- Job: the front wall of a drone's belt stage. It holds a main-shaft bearing and the outer bearing of the motor's shaft, 99 mm above it.
- From the main shaft's axis: frame room is 115 mm wide from -42 to +43. Above that the wall may rise to 200.
- Both bearings enter from the belt side: 12 × 28 × 8 at height 0, 10 × 22 × 6 at height 99.
- A matching plate stands 38 mm behind, on four spacers with 8 mm pilots, 4 mm long, at x = ±35, heights 64 and 134, drawn up by M4 screws.
- Tension roller: M5 screw at height 59, adjustable from x = 5 to 12.
- Frame screws enter the edges: M4 at the sides (-30, +29) and below (x = ±16), M3 above (x = ±51, height 43).
- Cables: 14 mm at x = ±47, height -11. Leads with 10 mm plugs are laid in from below at x = ±37.
- Belt pull: about 600 N on each bearing. 36 a year.

Belt alignment decides this plate: two bearing seats must stay in line with the main shaft's seat and the motor's pilot bore in the plate behind.

I mill it from 10 mm 6061-T6. Both bearing seats and the four 8 mm spacer seats are cut from the belt side in one set-up, so their positions don't depend on re-clamping. The spacer seats are 4.5 mm deep, so the pilots never bottom and the spacers' shoulders set the distance.

The thickness comes from the larger bearing: 8 mm of seat and a 2 mm shoulder. The belt pulls the two shafts toward each other, so the metal between them is only squeezed, and 600 N is little for it.

The tower is 90 mm wide and ends at height 144, which leaves 10 mm from the upper screws to the edge. The roller's slot is 5.5 mm wide with 7 mm of travel. On the front, a ring-shaped recess 3 mm deep, from 30 to 68 mm across, saves 24 g and keeps full thickness round the motor's bearing.

The part in build123d (millimetres):

```python
"""Bearing plate. Carries the main shaft and the outer end of the motor's shaft.

It lies flat: the main shaft's axis is z, heights run along y, the belt side is z = 0 and the front z = 10.
"""

from collections import namedtuple
from build123d import *

CORNERS = [(1, 1), (-1, 1), (-1, -1), (1, -1)]
PITCH = {3: 0.5, 4: 0.7, 5: 0.8, 6: 1.0, 8: 1.25}
CLEAR = {3: 3.4, 4: 4.5, 5: 5.5}
PRESS = 0.015  # N6 seats of outer rings
EDGE = 0.5
B6001 = (12, 28, 8)
B6900 = (10, 22, 6)
FRAME_HALF = 60
SIDE_T = 2.5
FLOOR = -42
ROOF = 43
INSIDE = FRAME_HALF - SIDE_T
WALL_T = 10
SIDE_SCREWS, DECK_SCREW_X, BELLY_SCREW_X = (-30, 29), 51, 16
POWER_WAY, SIGNAL_WAY = (47, -11, 14), (37, -31, 12)  # x, height, diameter; the signal ways are open below, so that plugged leads are laid in
MOTOR_Z, TOWER_HALF, TOWER_ROOT, TOWER_SCREW, DISH = 99, 45, 2.2, 35, (68, 3, 26)
SPACER_PILOT = (8, 4)
IDLER_X = 8.5
IDLER_Z = 59
IDLER_SLOT = 7
X, Y, Z = Vector(1, 0, 0), Vector(0, 1, 0), Vector(0, 0, 1)
Hole = namedtuple("Hole", "at along d depth kind", defaults=["drill"])  # kind: drill, flat, ream or tap


def section(*points):
    """Half of a round piece, as (radius, z) points."""
    with BuildSketch(Plane.XZ) as sketch:
        with BuildLine():
            Polyline(*points, close=True)
        make_face()
    return sketch.sketch


def drilled(hole):
    """Diameter and depth that the drill leaves before tap or reamer."""
    if hole.kind == "tap":
        return hole.d - PITCH[hole.d], hole.depth + 2 * PITCH[hole.d]
    if hole.kind == "ream":
        return hole.d - 0.2, hole.depth + 0.6
    return hole.d, hole.depth


def drill(holes):
    """Cuts holes into the piece being built."""
    for hole in holes:
        d, depth = drilled(hole)
        point = 0 if hole.kind == "flat" else 0.3 * d
        steps = [(hole.d / 2, hole.depth)] + [(d / 2, hole.depth), (d / 2, depth)] * (d < hole.d)
        profile = section((0, 0), (hole.d / 2, 0), *steps, (0, depth + point))
        revolve(Plane(hole.at, z_dir=hole.along).location * profile, Axis(hole.at, hole.along), mode=Mode.SUBTRACT)


def lead_in(holes, width=EDGE):
    """Chamfers the mouths of holes in the piece being built."""
    for hole in holes:
        cone = section((0, 0), (hole.d / 2 + width, 0), (hole.d / 2, width), (0, width))
        revolve(Plane(hole.at, z_dir=hole.along).location * cone, Axis(hole.at, hole.along), mode=Mode.SUBTRACT)


def rounded(corners):
    """An outline through (x, y, rounding) corners."""
    with BuildSketch() as sketch:
        with BuildLine():
            Polyline(*[c[:2] for c in corners], close=True)
        make_face()
        for x, y, radius in corners:
            if radius:
                fillet(sketch.vertices().sort_by_distance((x, y, 0))[0], radius)
    return sketch.sketch


TOWER_CORNERS = [(a * TOWER_SCREW, MOTOR_Z + b * TOWER_SCREW) for a, b in CORNERS]


def wall_outline(tower=False, ways=True):
    top, (x, y, d) = MOTOR_Z + TOWER_HALF, SIGNAL_WAY
    head = [(TOWER_HALF, ROOF, TOWER_ROOT), (TOWER_HALF, top, 8), (-TOWER_HALF, top, 8), (-TOWER_HALF, ROOF, TOWER_ROOT)] * tower
    notches = [corner for at in (-x, x) for corner in ((at - d / 2, FLOOR, 1), (at - d / 2, y + d / 2, 5), (at + d / 2, y + d / 2, 5), (at + d / 2, FLOOR, 1))] * ways
    return rounded([(-INSIDE, FLOOR, 0), *notches, (INSIDE, FLOOR, 0), (INSIDE, ROOF, 0), *head, (-INSIDE, ROOF, 0)])


def edge_taps(thick):
    z = thick / 2
    taps = [Hole((s * INSIDE, y, z), -X * s, 4, 8.5, "tap") for s in (1, -1) for y in SIDE_SCREWS]
    taps += [Hole((s * BELLY_SCREW_X, FLOOR, z), Y, 4, 9, "tap") for s in (1, -1)]
    return taps + [Hole((s * DECK_SCREW_X, ROOF, z), -Y, 3, 7, "tap") for s in (1, -1)]


def through(points, d, thick=WALL_T):
    return [Hole((x, y, thick), -Z, d, thick + 1) for x, y in points]


def bearing_pocket(y, bearing, from_front):
    """A bearing's seat with a shoulder for its outer ring."""
    _, outside, width = bearing
    return [Hole((0, y, WALL_T * from_front), -Z if from_front else Z, outside - PRESS, width, "flat")] + through([(0, y)], outside - 4)


def bearing_seats(holes):
    return [h for h in holes if h.kind == "flat" and h.d > 20 and h.depth < WALL_T]


def spacer_seats(from_front):
    return [Hole((x, y, WALL_T * from_front), -Z if from_front else Z, SPACER_PILOT[0], SPACER_PILOT[1] + EDGE, "flat") for x, y in TOWER_CORNERS]


CABLE_WAYS = through([(s * POWER_WAY[0], POWER_WAY[1]) for s in (1, -1)], POWER_WAY[2])
TOWER_HOLES = CABLE_WAYS + through(TOWER_CORNERS, CLEAR[4])
BEARING_PLATE_HOLES = TOWER_HOLES + bearing_pocket(0, B6001, False) + bearing_pocket(MOTOR_Z, B6900, False)


def idler_slot():
    with BuildSketch() as sketch:
        with Locations((IDLER_X, IDLER_Z)):
            SlotCenterToCenter(IDLER_SLOT, CLEAR[5])
    return sketch.sketch


with BuildPart() as wall:
    extrude(wall_outline(True), WALL_T)
    extrude(idler_slot(), WALL_T, mode=Mode.SUBTRACT)
    with BuildSketch(Plane.XY.offset(WALL_T)):
        with Locations((0, MOTOR_Z)):
            Circle(DISH[0] / 2)
            Circle(DISH[2] / 2 + 2, mode=Mode.SUBTRACT)
    extrude(amount=-DISH[1], mode=Mode.SUBTRACT)
    drill(BEARING_PLATE_HOLES + spacer_seats(False) + edge_taps(WALL_T))
    lead_in(bearing_seats(BEARING_PLATE_HOLES))

result = wall.part
```
